A breaker truck is earthed through a sprung copper shoe that slides on this fixed conductor, from which a cable leads on to the panel's earth bar. Measured left from the panel's middle, back from the frame's front and from the top of the steel lid that carries it, the shoe is 50 wide, centred 115 left, and its flat sole lies 240 to 270 back and travels 200 further, pressing with about 130 N; the lid has M8 threads 154 left, 200 and 510 back, and a slot 82 × 13, centred 128 left and 548 to 561 back. The cable's M10 lug sits under the lid, 54 down and 128 left, against a face 560 back that looks rearward; the truck's skirt sweeps over the lid at a height of 10.7, an earth fault brings 25 kA for 4 s, and 500 are made a year.

The shoe runs above the lid and the cable ends below it, so one flat bar of ETP copper is bent down through the slot. That saves a joint in the earth path.

The bar is 80 × 4. The width holds the shoe's lane with the bolt heads beside it, about 6 clear. The thickness is limited by the truck's skirt: 4 of copper and a 5.3 bolt head leave 1.4 under it, and a 6 mm bar would foul.

At a bolt hole 71 × 4 = 284 mm² remain, or 88 A/mm² at 25 kA. The copper's resistivity averages 2.55×10⁻⁸ Ω m as it warms from 40 °C, so 4 s heat it by (88×10⁶)² × 2.55×10⁻⁸ × 4 / 3.45×10⁶ ≈ 230 K. It ends near 270 °C, under the 300 °C usual for bare earthing copper.

The top runs from 180 to 560 back, so the sole stays on it over its whole travel. The tail takes a pressed M10 nut, since the lug is bolted on from behind; strip and nut together are 10.7 thick and pass the 13 slot. The copper is left bare.

The part in OpenSCAD (millimetres):

```openscad
// Earth strip. Its tail passes down through the lid to the cable's lug.
// x runs right from the panel's middle, y back from the frame's front and z up from the floor.
// The lid lies on a shelf, and its top is at z = 804.28.

$fn = 96;

SHEET = 2.28;
CLEAR_8 = 9;
CLINCH_HOLE_10 = 14;
SHELF_Z = 802;
BAR_HOLES = [20, 60];
BAR_BEND = 1.5;  // the inside radius is so many thicknesses
EARTH_STRIP_X = [-168, -88];
EARTH_STRIP_Y = [180, 560];
EARTH_STRIP_T = 4;
EARTH_STRIP_BOLTS = [for (y = [200, 510]) [EARTH_STRIP_X[0] + 14, y]];
EARTH_STRIP_TOP = SHELF_Z + SHEET + EARTH_STRIP_T;
EARTH_TAIL_BOLT = [(EARTH_STRIP_X[0] + EARTH_STRIP_X[1]) / 2, 750];  // (x, z) in the strip's tail under the shelf
EARTH_STRIP_PATH = [
    [EARTH_STRIP_Y[0], EARTH_STRIP_TOP],
    [EARTH_STRIP_Y[1], EARTH_STRIP_TOP],
    [EARTH_STRIP_Y[1], EARTH_TAIL_BOLT[1] - BAR_HOLES[0]]
];
eps = 0.01;

function arc(centre, r, start, end, steps = $fn / 4) =
    [for (i = [0 : steps])
        let (a = start + (end - start) * i / steps)
        centre + r * [cos(a), sin(a)]];

// A strip that runs along y and bends down at its end; the path follows its outside face.
module fold(path, t, radii) {
    inside = radii * t;
    outside = inside + t;
    centre = path[1] - [outside, outside];
    polygon(concat(
        [path[0]],
        arc(centre, outside, 90, 0),
        [path[2], path[2] - [t, 0]],
        arc(centre, inside, 0, 90),
        [path[0] - [0, t]]
    ));
}

difference() {
    translate([EARTH_STRIP_X[0], 0, 0])
        rotate([90, 0, 90])
            linear_extrude(EARTH_STRIP_X[1] - EARTH_STRIP_X[0])
                fold(EARTH_STRIP_PATH, EARTH_STRIP_T, BAR_BEND);

    for (p = EARTH_STRIP_BOLTS)
        translate([p[0], p[1], EARTH_STRIP_TOP - EARTH_STRIP_T - eps])
            cylinder(d = CLEAR_8, h = EARTH_STRIP_T + 2 * eps);

    translate([EARTH_TAIL_BOLT[0], EARTH_STRIP_Y[1] + eps, EARTH_TAIL_BOLT[1]])
        rotate([90, 0, 0])
            cylinder(d = CLINCH_HOLE_10, h = EARTH_STRIP_T + 2 * eps);
}
```
